Please design the top skin of the drone's centre body, 150 a year. Datum: the nose, x right, y forward, in mm.

- It follows the given aerodynamic surface, whose crown stands 107 above the edge, and meets the lower skin along the leading and trailing edges.
- Removable wings butt against both sides along a line from (395, -508) to (498, -215). Leave 0.4 to that line.
- Two upright bay walls, 3 thick, run from y -150 to -574 and have their inner faces at x ±108. Cross frames stand at y -184.5 and -446.5.
- Foam cores from x ±204 to ±343, ribs at x ±350 and along the wing joints, and a strip behind the leading edge are bonded under the skin as well.
- Radar, battery and camera, up to 210 wide, lift out between y -139 and -382. Electronics within x ±99 lift out between y -458 and -546. A power board, 190 wide, lies from y -385 to -441; it is moved 6 forward and lifts out with the battery's group.
- Lids close on a 3 wide foam seal.
- Wing release buttons, 26 x 12.6, rise through at (±461, -280), long side parallel to the wing joint.
- A 6 diameter probe shank enters at the nose.

It sees rain, sun and 40 °C. Weight matters greatly.

This is a shallow, open shape about a metre wide, needed 150 times a year. I vacuum-form it from ASA, which stands up to sun, and rout the edges and holes. It is 0.7 mm thick, since walls, frames, ribs and foam cores carry it.

Two openings serve the bay. Both are 216 mm wide, so their sides lie exactly over the walls' inner faces, and the wall backs the rim there against the seal. Ahead of the walls, from y -150 to -54, and round the rear end, behind y -530, no wall lies under the rim, and only the shell's own curve stiffens it. The front one runs from y -54 to -438 and the rear one from -455 to -613. The 17 mm strip left between them rests on the cross frame and ties the two sides of the shell together.

The button slots are 26.8 x 13.8 mm, which leaves 0.4 mm at each end and 0.6 mm at each side. A 7 mm notch clears the probe's shank. The sides are trimmed 0.4 mm short of the wing joint.

CAD program (build123d, mm):

```python
"""Upper shell. x and y count from the nose; z counts up from the ground under the lowered feet, so the nose's edge lies at z 235."""

import functools
import math
from build123d import *

SKIN = 0.7
SWEEP = math.tan(math.radians(23))
NOSE_ROUND, NOSE_POINT, LEAD_BACK = 15, 0.12, 4
CREASE_X, NOTCH_X, ROOT_X, KINK_X, END_X = 99, 193, 395, 985, 1318
TIP_Z = 221
STATIONS = {0: (235, -660, 236, 108, 68), CREASE_X: (249, -631, 240, 92, 70), NOTCH_X: (258, -506, 240, 44, 17),
            ROOT_X: (263, -508, 238, 38, 11), KINK_X: (269, -663, 263, 22, 9), END_X: (TIP_Z, -732, TIP_Z, 9, 9)}
HUMP = ((1.5, 3.4, 3.0), (1.6, 3.6, 3.0))
FOIL = ((3.3, 2.2, 1.5), (3.8, 1.8, 2.6))
KINK_FOIL = ((3.3, 2.0, 0.3), (3.8, 3.6, 5.5))
TIP_FOIL = ((3.1, 2.5, 2.6), (3.1, 2.5, 2.6))
SHAPES = {0: HUMP, CREASE_X: HUMP, NOTCH_X: FOIL, ROOT_X: FOIL, KINK_X: KINK_FOIL, END_X: TIP_FOIL}
CROWN = tuple(CREASE_X * k / 9 for k in range(-9, 10))
BLEND = tuple(NOTCH_X + 4.5 * k for k in range(-2, 3))
FLANK = tuple(CREASE_X + (BLEND[0] - CREASE_X) * k / 5 for k in range(6))
STUB = (BLEND[-1], ROOT_X)
STUB_END = (ROOT_X, 520)
BAY_X, BRIDGE = 108, (-438, -455)  # half the width of the bay, and the strip between the openings
FRONT_OPENING = [(96, BRIDGE[0], 4), (BAY_X, -429, 4), (BAY_X, -104, 6), (0, -48, 50)]
REAR_OPENING = [(BAY_X, BRIDGE[1], 6), (BAY_X, -530, 20), (94, -582, 8), (0, -623, 110)]
SEAM_ANGLE, SEAM_GAP = 19.5, 0.4
SEAM = Location((ROOT_X, STATIONS[ROOT_X][1], 0), (0, 0, -SEAM_ANGLE))
BUTTON_A, BUTTON_B, BUTTON_W, BUTTON_L = -14, 237, 13, 26
SHANK_D = 6


def mix(a, b, s):
    return a + (b - a) * s


def between(x):
    """Leading edge, trailing edge, and the weights of the upper and the lower curve, between two stations."""
    xs = list(STATIONS)
    k = min(sum(x > v for v in xs[1:]), len(xs) - 2)
    a, b = xs[k], xs[k + 1]
    s = swell = (x - a) / (b - a)
    lead = -SWEEP * x - LEAD_BACK
    if k == 0:
        s = (math.hypot(x, NOSE_ROUND) - NOSE_ROUND) / (math.hypot(b, NOSE_ROUND) - NOSE_ROUND)
        lead, swell = (-SWEEP * b - LEAD_BACK) * s, s * mix(0.6, 1, s)
    elif k == 1:
        swell = s * mix(1.7, 1, s)
    weights = [mix(STATIONS[a][3 + i] * p, STATIONS[b][3 + i] * q, swell) for i in (0, 1) for p, q in zip(SHAPES[a][i], SHAPES[b][i])]
    return [lead, *(mix(p, q, s) for p, q in zip(STATIONS[a][:3], STATIONS[b][:3])), *weights]


@functools.cache
def station(x):
    """The section at x. The body's flank runs out into the wing in a blend."""
    x = abs(x)
    row = between(x)
    if BLEND[0] < x < BLEND[-1]:
        s = (x - BLEND[0]) / (BLEND[-1] - BLEND[0])
        row = [mix(mix(a, b, s), mix(b, c, s), s) for a, b, c in zip(between(BLEND[0]), between(NOTCH_X), between(BLEND[-1]))]
    return *row[:4], (row[4:7], row[7:])


def foil(x, t, side, depth=0.0):
    """(y, z) at a depth under the upper (side 1) or lower (-1) surface; t is 0 at the leading and 1 at the trailing edge."""
    y0, z0, y1, z1, curves = station(x)
    a, b, c = curves[side < 0]

    def inside(t):
        u = t * mix(NOSE_POINT, 1, t)
        return mix(y0, y1, u), mix(z0, z1, u) + side * t * (1 - u) * (a * (1 - u) ** 2 + 2 * b * u * (1 - u) + c * u * u)

    (y, z), (ya, za), (yb, zb) = inside(t), inside(t - 1e-4), inside(t + 1e-4)
    return y, z + side * (SKIN - depth) * math.hypot(1, (zb - za) / (yb - ya))


def curve(x, side, depth, first=0.0, last=1.0):
    return [Vector(x, *foil(x, mix(first, last, k / 24), side, depth)) for k in range(25)]


def closed(*runs):
    """A closed wire: each run of points is a spline, and straight lines join the runs."""
    edges = []
    for run, following in zip(runs, runs[1:] + runs[:1]):
        if len(run) > 1:
            edges.append(Edge.make_spline(run, parameters=list(range(len(run)))))
        edges.append(Edge.make_line(run[-1], following[0]))
    return Wire(edges)


def lofted(section, panels):
    """One solid through section(x), smooth within each panel and creased between panels."""
    parts = [Solid.make_loft([section(x) for x in xs], ruled=len(xs) == 2) for xs in panels]
    walls = [xs[0] for xs in panels[1:]]
    faces = [f for p in parts for f in p.faces() if not any(all(abs(v.X - x) < 1e-3 for v in f.vertices()) for x in walls)]
    return Solid(Shell(faces)).fix()


def across(*panels):
    """The crown, and these panels on both sides of it."""
    return [[-x for x in xs[::-1]] for xs in panels[::-1]] + [CROWN, *panels]


def skin(side, panels, thickness=SKIN):
    """The upper (side 1) or lower (-1) skin. The two meet at the leading edge."""
    return lofted(lambda x: closed(curve(x, side, SKIN - thickness), curve(x, side, SKIN)[::-1]), panels)


def contour(corners, inset=0.0):
    """A face through corners (x, y) or (x, y, radius), drawn in by inset."""
    if sum(a[0] * b[1] - a[1] * b[0] for a, b in zip(corners, [*corners[1:], corners[0]])) < 0:
        corners = corners[::-1]
    points, runs = [Vector(*c[:2]) for c in corners], []
    for k, corner in enumerate(corners):
        a, b = (points[k] - points[k - 1]).normalized(), (points[(k + 1) % len(points)] - points[k]).normalized()
        turn, radius = math.atan2(a.cross(b).Z, a.dot(b)), (*corner, 0)[2]
        inward = Vector(0, 0, 1).cross(a + b).normalized()
        p, reach = points[k] + inward * (inset / math.cos(turn / 2)), radius * abs(math.tan(turn / 2))
        runs.append([p - a * reach, p + inward * math.copysign(radius / math.cos(turn / 2) - radius, turn), p + b * reach] if reach > 1e-3 else [p])
    edges = []
    for run, following in zip(runs, runs[1:] + runs[:1]):
        edges += [Edge.make_three_point_arc(*run)] if len(run) > 1 else []
        edges += [Edge.make_line(run[-1], following[0])] if (run[-1] - following[0]).length > 1e-5 else []
    return Face(Wire(edges))


def symmetric(side):
    """Corners of a right half, and their mirror."""
    return [*side, *((-c[0], *c[1:]) for c in side[::-1] if c[0])]


def place(location, *point):
    return (location * Pos(*point)).position


def upright(face, mode):
    """Cuts or trims the piece in hand straight up through a plan."""
    extrude(face, amount=400, dir=(0, 0, 1), mode=mode)


def opening(front, inset=0.0):
    return contour(symmetric(FRONT_OPENING if front else REAR_OPENING), inset)


def body_plan():
    return contour(symmetric([tuple(place(SEAM, -SEAM_GAP, b, 0))[:2] for b in (-200, 600)]))


def probe_notch():
    return contour(symmetric([(SHANK_D / 2 + 0.5, 5), (SHANK_D / 2 + 0.5, -4, 1.6)]))


with BuildPart() as shell:
    add(skin(1, across(FLANK, BLEND, STUB, STUB_END)))
    upright(body_plan(), Mode.INTERSECT)
    with BuildSketch() as holes:
        add([opening(True), opening(False)])
        with Locations(SEAM * Pos(BUTTON_A, BUTTON_B)):
            button = SlotOverall(BUTTON_L + 0.8, BUTTON_W + 0.8, rotation=90)
        mirror(button, about=Plane.YZ)
        add(probe_notch())
    upright(holes.sketch, Mode.SUBTRACT)

result = shell.part
```
